- Closes the opening through which a fitter reaches a motor's plugs in a robot's elbow, and makes room for the leads that loop out of it.
- Datum: elbow axis x=y=0; the housing's machined face is z=0.
- Opening: x=−90 to −27, y=104 to 176.
- A 4 mm lead rises to z=18 near (−52, 135).
- Two 5 mm holes at (−60, 102) and (−38, 100) must also be covered.
- M4 threads in the face at (−84, 188) and (−50, 88).
- A neighbouring plate begins at x=−108.
- Moves with the arm among fixtures, in spatter and dust. 800 a year.

The lead needs 18 mm of height, and the outline is an irregular shape that has to miss the plate at x=−108. I cast a domed cover in A356, 28 mm high, which gives 23 mm inside at the middle. Sand casting suits 800 a year, and the shape draws straight out of the mould.

The roof is 5 mm thick and the walls 7 mm at the rim, which gives a wide seat against dust. Only that rim is face milled. The upper edges slope in, so that the cover slides off a fixture instead of hooking on it.

Both ends are solid round the screws. Counterbores go down to 8 mm above the rim, so short M4 screws do and their heads lie below the surface. The left edge stops at x=−103, 5 mm from the neighbouring plate.

The part in CadQuery (millimetres):

```python
"""Lead cover."""

import math
import cadquery as cq

CLEARANCE = {3: 3.4, 4: 4.5, 5: 5.5, 6: 6.6, 8: 9, 10: 11, 16: 18}
COUNTERBORE = {3: 6.5, 4: 8, 5: 10, 6: 11, 8: 15, 10: 18}
LEAD_COVER = [(-50, 100, 22), (-32, 112, 17), (-62, 182, 20), (-80, 182, 19), (-70, 142, 33)]
LEAD_COVER_H = 28
LEAD_COVER_SCREWS = [(-84, 188), (-50, 88)]


def contour(circles, z, inset=0):
    """An outline of arcs (x, y, r), anticlockwise, joined by their tangents."""
    arcs = [(x, y, r - inset) for x, y, r in circles]
    tangents = []
    for (ax, ay, ra), (bx, by, rb) in zip(arcs, arcs[1:] + arcs[:1]):
        heading = math.atan2(by - ay, bx - ax) + math.asin((ra - rb) / math.hypot(bx - ax, by - ay))
        ox, oy = math.sin(heading), -math.cos(heading)
        tangents.append(((ax + ox * ra, ay + oy * ra), (bx + ox * rb, by + oy * rb)))
    outline = cq.Workplane("XY", origin=(0, 0, z)).moveTo(*tangents[0][0])
    for (_, end), (following, _) in zip(tangents, tangents[1:] + tangents[:1]):
        outline = outline.lineTo(*end).tangentArcPoint(following, relative=False)
    return outline.close().val()


def oblong(size, r, at=(0, 0)):
    """The corner arcs of a rounded rectangle."""
    return [(at[0] + i * (size[0] / 2 - r), at[1] + j * (size[1] / 2 - r), r) for i, j in ((-1, -1), (1, -1), (1, 1), (-1, 1))]


def slab(circles, levels):
    """An outline lofted through levels (height, inset): draft and chamfers of a cast body."""
    return cq.Workplane(obj=cq.Solid.makeLoft([contour(circles, height, inset) for height, inset in levels], True))


def boss(d, z0, z1, at, draft=0):
    """A round of diameter d at z1 that widens toward z0 by its draft."""
    foot = d / 2 + (z1 - z0) * math.tan(math.radians(draft))
    return cq.Workplane(obj=cq.Solid.makeCone(foot, d / 2, z1 - z0, pnt=cq.Vector(*at, z0)))


def block(size, r, z0, z1, at, draft=0):
    """A rounded block of that size at z1 that widens toward z0 by its draft."""
    return slab(oblong(size, r, at), [(z0, -(z1 - z0) * math.tan(math.radians(draft))), (z1, 0)])


def lead_cover_skin():
    skin = slab(LEAD_COVER, [(-2, 0), (8, 0.5), (10, 3.5), (LEAD_COVER_H - 7, 5), (LEAD_COVER_H - 2, 7.5), (LEAD_COVER_H, 12)])
    for spot in LEAD_COVER_SCREWS:
        skin = skin.union(boss(12, -2, LEAD_COVER_H - 4, spot, draft=1.5))
    return skin


def lead_cover_room():
    room = slab(LEAD_COVER, [(-16, 7.6), (-2, 7), (LEAD_COVER_H - 9, 9.5), (LEAD_COVER_H - 5, 14)])
    for x, y in LEAD_COVER_SCREWS:
        room = room.cut(block((80, 40), 4, -16, LEAD_COVER_H, (x, y + math.copysign(13, y - 140)), draft=-1.5))  # solid ends for the screws
    return room


cover = lead_cover_skin().cut(lead_cover_room())

# rim
cover = cover.cut(cq.Workplane("XY", origin=(-58, 140, 0)).rect(95, 130).extrude(-2))

# screw holes and counterbores
cover = (
    cover.copyWorkplane(cq.Workplane("XY", origin=(0, 0, LEAD_COVER_H)))
    .pushPoints(LEAD_COVER_SCREWS)
    .cboreHole(CLEARANCE[4], COUNTERBORE[4], LEAD_COVER_H - 8)
)

result = cover
```
